We need the worm for a window cleaning robot's disc drive. Positions run along its axis from the middle of the mesh, positive toward the motor.

- Wheel: acetal, 54 teeth, normal module 0.8, pressure angle 20 degrees, helix 6.4 degrees right-handed, working radius 21.6 mm; centres 25.2 mm apart.
- Motor: 30 mN m at 3,800 rpm, both ways. Knurled shaft, 2.3 mm across, its end at +1.3; the motor's nose starts at +16.8.
- Ball bearing 624 (4 x 13 x 5 mm), held in the housing from -16.2 to -21.2.
- Thrust: 43 N in use and 88 N in a stall, either way. None of it may reach the motor's own bearings.
- A DIN 6799 clip for a 3.2 mm groove is available; the housing ends at -24.
- Runs in grease. Two per robot, 100,000 a year.

The thrust reverses with the motor, so the bearing must hold the worm both ways. A 6 mm shoulder at -16.2 stops one side of its inner ring, and a clip in a 0.65 mm groove at -21.2 stops the other. The journal is 4.005 mm, a light press in the ring.

Free-cutting brass suits a small thread that rubs on acetal, and the whole part is turned, reamed and threaded in one chucking, which keeps thread, bore and journal in line.

The thread is single-start with a lead of 2.529 mm, 8.8 mm outside and 5.2 mm at the root. It is 14 mm long, or 5.5 turns. The necks beside it are 5 mm, just under the root, so the threading tool runs out freely.

The bore is 2.27 mm, 0.03 mm under the shaft, and 11 mm deep. It grips 10 mm of the knurl and leaves 1.4 mm of wall at the neck.

The part in FreeCAD (millimetres):

```python
"""Worm. One start, right-handed. The motor's shaft is pressed into the end at +z; at the other end a ball bearing,
between a shoulder and a clip, takes the thrust both ways."""

import math
import FreeCAD as App
import Part
from FreeCAD import Vector

MODULE = 0.8
PRESSURE_ANGLE = 20
WORM_PITCH_D, WORM_L = 7.2, 14
LEAD_ANGLE = math.degrees(math.asin(MODULE / WORM_PITCH_D))
LEAD = math.pi * MODULE / math.cos(math.radians(LEAD_ANGLE))
WORM_D, WORM_ROOT_D, WORM_GROOVE_TIP = WORM_PITCH_D + 2 * MODULE, WORM_PITCH_D - 2.5 * MODULE, 0.53
BEARING = dict(bore=4, d=13, width=5, inner_ring=6.9, outer_ring=7.4)  # 624
CLIP = dict(groove=3.2, d=7, t=0.6, slot=0.65)  # DIN 6799 3.2
WORM_NECK_D, WORM_SHOULDER_D, WORM_JOURNAL_D, WORM_BORE_L = 5, 6, BEARING["bore"] + 0.005, 11  # the journal is k5
WORM_NOSE, WORM_SHOULDER, BEARING_FRONT = 11.5, -13, -16.2
BEARING_BACK = BEARING_FRONT - BEARING["width"]
WORM_TAIL = BEARING_BACK - 2
MOTOR_SHAFT_D = 2.3


def outline(points):
    """A closed outline through (radius, height) corners, in the XZ plane."""
    corners = [Vector(x, 0, z) for x, z in points]
    return Part.makePolygon(corners + corners[:1])


def turned(points):
    """The solid that a section of (radius, height) corners sweeps about Z."""
    return Part.Face(outline(points)).revolve(Vector(0, 0, 0), Vector(0, 0, 1), 360)


r, half, neck, shoulder, journal = WORM_D / 2, WORM_L / 2, WORM_NECK_D / 2, WORM_SHOULDER_D / 2, WORM_JOURNAL_D / 2
bore, root, slot_r, slot_end = MOTOR_SHAFT_D / 2 - 0.015, WORM_ROOT_D / 2, CLIP["groove"] / 2, BEARING_BACK - CLIP["slot"]
mouth = WORM_GROOVE_TIP / 2 + (r + 0.1 - root) * math.tan(math.radians(PRESSURE_ANGLE))
groove = outline([(root, -WORM_GROOVE_TIP / 2), (r + 0.1, -mouth), (r + 0.1, mouth), (root, WORM_GROOVE_TIP / 2)])
sweep = Part.BRepOffsetAPI.MakePipeShell(Part.Wire(Part.makeHelix(LEAD, LEAD, root)))
sweep.setBiNormalMode(Vector(0, 0, 1))
sweep.add(groove)
sweep.build()
sweep.makeSolid()
one_turn = sweep.shape()

worm = turned([
    (0, WORM_TAIL), (journal - 0.3, WORM_TAIL), (journal, WORM_TAIL + 0.3), (journal, slot_end), (slot_r, slot_end), (slot_r, BEARING_BACK),
    (journal, BEARING_BACK), (journal, BEARING_FRONT), (shoulder, BEARING_FRONT), (shoulder, WORM_SHOULDER), (neck, WORM_SHOULDER),
    (neck, -half), (r, -half), (r, half), (neck, half), (neck, WORM_NOSE - 0.3), (neck - 0.3, WORM_NOSE),
    (bore + 0.2, WORM_NOSE), (bore, WORM_NOSE - 0.2), (bore, WORM_NOSE - WORM_BORE_L), (0, WORM_NOSE - WORM_BORE_L - 0.65)])
worm.rotate(Vector(0, 0, 0), Vector(0, 0, 1), 90)
turns = math.ceil(half / LEAD + 0.5)
for k in range(-turns, turns):
    worm = worm.cut(one_turn.translated(Vector(0, 0, k * LEAD)))

result = worm
Part.show(result)
```
